The front end of a 7 bar air cylinder, where the piston rod leaves through a bronze bush. Datum: the tube's end face, on the rod axis.

- Tube: 63.5 mm bore, 59.5 × 2.5 O-ring
- Piston hub: 22 mm, reaching 19 mm in; snap-in cushion seal 22 × 30 × 5
- Piston face: stays 7 mm inside the tube
- Rod bush: 31.7 mm body from 23.4 to 34.4 mm deep, pushed in from outside with a greased 28.5 × 2 O-ring; held by a 0.8 mm retaining ring, 33.3 mm across
- Outer face: 38.1 mm deep
- Four M8 bolts pass on a 56.5 mm square
- Side faces, 15.9 mm deep: G3/8 air port, on the right when one looks at the outer face with the switch seat up; opposite, a cushion needle (M6 × 0.75, 7.9 mm head, 3 mm seat, 9 mm circlip); between, a G3/8 switch seat with a 13 mm passage and two 1/4-20 holes 35.5 mm apart
- Light; 2,500 a year

The bush's seat is what needs thought. Its O-ring is 32.5 mm across when free and must enter a 31.75 mm bore. A 20° lead-in from 33 mm, 1.7 mm long and blended into the bore, closes it gently. But the ring then springs out into the retaining ring's groove and would meet a square edge on the far side, so a second lead-in follows there. The groove's outer wall stays square, because it holds the bush against 0.7 MPa × 594 mm² = 416 N.

The block is sawn from 6061-T6, turned on the rod axis and milled from the sides. A 63.4 mm spigot, 6 mm long, centres the tube. The 26 mm cushion pocket ends at the bush, 4.4 mm beyond the hub's tip. A 2.5 mm hole takes trapped air past the needle into that pocket.

CAD program (CadQuery, mm):

```python
"""Front block."""

from math import cos, radians, sin, tan
import cadquery as cq

IN = 25.4
DRILL_POINT = 140
LEAD_IN = 0.5
BLOCK = 3 * IN
BLOCK_LENGTH = 1.5 * IN
BLOCK_BREAK = 0.3
BORE = 2.5 * IN
TIE_PITCH = 56.5  # ISO 15552 pattern of a 63 bore
TIE_HOLE = 9
TIE_SPOTS = [(y * TIE_PITCH / 2, z * TIE_PITCH / 2) for y, z in ((1, 1), (-1, 1), (-1, -1), (1, -1))]
PORT_BACK = 5 / 8 * IN
PORT = dict(d=16.66, pitch=IN / 19, depth=13, drill=15.25, drill_depth=16)
PORT_PASSAGE = 10
PROBE_PASSAGE = 13  # for the 1/2 x 1.025 inch probe of an end-of-stroke cylinder switch
SWITCH_PITCH = 35.5
SWITCH_TAP = dict(d=IN / 4, pitch=IN / 20, depth=13, drill=5.1, drill_depth=17)  # 1/4-20 UNC
SPIGOT, SPIGOT_D = 6, BORE - 0.1
TUBE_RING_BORE = 59.5
TUBE_GROOVE_AT, TUBE_GROOVE = 1.2, 3.3
RECESS_D, RECESS = 52, 1
CUSHION_D, CUSHION = 30, 5
CUSHION_GROOVE, CUSHION_LIP_D, CUSHION_LIP = CUSHION + 0.2, 28, 1.5
POCKET_D, POCKET = 26, 23.4
PASSAGE_DEPTH = 28
BLEED_D, BLEED_OFFSET = 2.5, 18.5
NEEDLE_TAP = dict(d=6, pitch=0.75, depth=18, drill=5.25, drill_depth=21.5)
NEEDLE_BORE, NEEDLE_BORE_DEPTH, NEEDLE_SEAT = 8, 10, 3
NEEDLE_MOUTH, NEEDLE_MOUTH_DEPTH = 9, 2.6
CIRCLIP_GROOVE_D, CIRCLIP_GROOVE, CIRCLIP_AT = 9.4, 0.9, 1.2  # DIN 472
GLAND_SEAT, GLAND_BODY = 1.25 * IN, 11
GLAND_MOUTH, GLAND_LEAD_ANGLE, GLAND_LEAD_BLEND = 33, 20, 2  # the seat's lead-ins for the rod bush's O-ring, to ISO 3601-2
CLIP_GROOVE_D = 33.3
CLIP_GROOVE = 0.9


def half_section(points):
    """The half section of a round piece about Z, from (diameter, z) corners."""
    return cq.Workplane("XZ").polyline([(d / 2, z) for d, z in points]).close()


def groove(outer, root, start, width):
    return [(outer, start), (root, start), (root, start + width), (outer, start + width)]


def point_length(d):
    return d / 2 / tan(radians(DRILL_POINT / 2))


def drilled(d, depth, lead=0):
    """The room that a drill leaves below z = 0, with a countersink of lead."""
    mouth = [(d + 2 * lead, 0), (d, -lead)] if lead else [(d, 0)]
    return half_section([(0, 0), *mouth, (d, -depth), (0, -depth - point_length(d))]).revolve(360, (0, 0, 0), (0, 1, 0))


def tapped(tap, lead=LEAD_IN):
    """The room of a tapped hole below z = 0."""
    d, depth = tap["d"], tap["depth"]
    mouth = [(d + 2 * lead, 0), (d, -lead)] if lead else [(d, 0)]
    return (
        half_section([(0, 0), *mouth, (d, -depth), (0, -depth)])
        .revolve(360, (0, 0, 0), (0, 1, 0))
        .union(drilled(tap["drill"], tap["drill_depth"]))
    )


def placed(tool, plane, spots=((0, 0),)):
    """The tool at each of the spots on a plane."""
    return cq.Workplane(plane).pushPoints(spots).eachpoint(lambda spot: tool.val().moved(spot), True)


SPIGOT_OUTSIDE = [(SPIGOT_D, 0), *groove(SPIGOT_D, TUBE_RING_BORE, TUBE_GROOVE_AT, TUBE_GROOVE), (SPIGOT_D, SPIGOT - LEAD_IN), (SPIGOT_D - 2 * LEAD_IN, SPIGOT)]
CUSHION_FLOOR = SPIGOT - RECESS - CUSHION_LIP - CUSHION_GROOVE
SPIGOT_INSIDE = [(RECESS_D, SPIGOT), (RECESS_D - 2 * RECESS, SPIGOT - RECESS), (CUSHION_LIP_D + 2 * LEAD_IN, SPIGOT - RECESS),
                 (CUSHION_LIP_D, SPIGOT - RECESS - LEAD_IN), (CUSHION_LIP_D, CUSHION_FLOOR), (POCKET_D, CUSHION_FLOOR)]
NEEDLE_INSIDE = [(NEEDLE_MOUTH + 2 * BLOCK_BREAK, 0), (NEEDLE_MOUTH, -BLOCK_BREAK),
                 *groove(NEEDLE_MOUTH, CIRCLIP_GROOVE_D, -CIRCLIP_AT, -CIRCLIP_GROOVE), (NEEDLE_MOUTH, -NEEDLE_MOUTH_DEPTH),
                 (NEEDLE_BORE, -NEEDLE_MOUTH_DEPTH - (NEEDLE_MOUTH - NEEDLE_BORE) / 2), (NEEDLE_BORE, -NEEDLE_BORE_DEPTH)]
GLAND_LEAD = (GLAND_MOUTH - GLAND_SEAT) / 2 / tan(radians(GLAND_LEAD_ANGLE))
GLAND_LEAD_ZS = (-BLOCK_LENGTH, -POCKET - GLAND_BODY)


def end_block(port_side):
    """What both end blocks share; the air port looks toward port_side along X, the cushion needle the other way."""
    seat_face = cq.Plane(origin=(0, BLOCK / 2, -PORT_BACK), xDir=(1, 0, 0), normal=(0, 1, 0))
    port_face, needle_face = (
        cq.Plane(origin=(side * BLOCK / 2, 0, -PORT_BACK), xDir=(0, 1, 0), normal=(side, 0, 0)) for side in (port_side, -port_side)
    )
    spigot = half_section([(0, 0), *SPIGOT_OUTSIDE, (0, SPIGOT)]).revolve(360, (0, 0, 0), (0, 1, 0))
    pocket = half_section([(0, SPIGOT), *SPIGOT_INSIDE, (POCKET_D, -POCKET), (0, -POCKET)]).revolve(360, (0, 0, 0), (0, 1, 0))
    cushion_groove = cq.Workplane("XY", origin=(0, 0, CUSHION_FLOOR)).circle(CUSHION_D / 2).extrude(CUSHION_GROOVE)
    needle_bore = half_section([(0, 0), *NEEDLE_INSIDE, (0, -NEEDLE_BORE_DEPTH)]).revolve(360, (0, 0, 0), (0, 1, 0))
    block = (
        cq.Workplane("XY", origin=(0, 0, -BLOCK_LENGTH))
        .box(BLOCK, BLOCK, BLOCK_LENGTH, centered=(True, True, False))
        .faces("<Z").edges().chamfer(BLOCK_BREAK)
        .union(spigot)
        .cut(pocket)
        .cut(cushion_groove)
        .cut(placed(drilled(TIE_HOLE, BLOCK_LENGTH, LEAD_IN), cq.Plane.XY(), TIE_SPOTS))
        .cut(placed(tapped(PORT), seat_face))
        .cut(placed(drilled(PROBE_PASSAGE, PASSAGE_DEPTH), seat_face))
        .cut(placed(tapped(SWITCH_TAP), seat_face, [(-SWITCH_PITCH / 2, 0), (SWITCH_PITCH / 2, 0)]))
        .cut(placed(tapped(PORT), port_face))
        .cut(placed(drilled(PORT_PASSAGE, PASSAGE_DEPTH), port_face))
    )
    # The trapped cushion air bleeds past the needle into the pocket
    return (
        block
        .cut(placed(tapped(NEEDLE_TAP, 0), needle_face))
        .cut(placed(drilled(NEEDLE_SEAT, PASSAGE_DEPTH), needle_face))
        .cut(placed(needle_bore, needle_face))
        .cut(drilled(BLEED_D, SPIGOT + PORT_BACK).translate((-port_side * BLEED_OFFSET, 0, SPIGOT)))
    )


def gland_lead(z):
    """The room of a lead-in that narrows upward from z to the gland seat."""
    angle = radians(GLAND_LEAD_ANGLE)
    blend = GLAND_LEAD_BLEND * tan(angle / 2)
    return (
        cq.Workplane("XZ", origin=(0, 0, z))
        .moveTo(0, 0)
        .lineTo(GLAND_MOUTH / 2, 0)
        .lineTo(GLAND_SEAT / 2 + blend * sin(angle), GLAND_LEAD - blend * cos(angle))
        .tangentArcPoint((GLAND_SEAT / 2, GLAND_LEAD + blend), relative=False)
        .lineTo(GLAND_SEAT / 2, 2 * GLAND_LEAD)
        .lineTo(0, 2 * GLAND_LEAD)
        .close()
        .revolve(360, (0, 0, 0), (0, 1, 0))
    )


block = (
    end_block(-1)
    .cut(cq.Workplane("XY", origin=(0, 0, -BLOCK_LENGTH)).circle(GLAND_SEAT / 2).extrude(BLOCK_LENGTH - POCKET))
    .cut(cq.Workplane("XY", origin=(0, 0, -POCKET - GLAND_BODY - CLIP_GROOVE)).circle(CLIP_GROOVE_D / 2).extrude(CLIP_GROOVE))
)
# The greased O-ring is led in at the face, and again where it has sprung out into the retaining ring's groove
for z in GLAND_LEAD_ZS:
    block = block.cut(gland_lead(z))

result = block
```
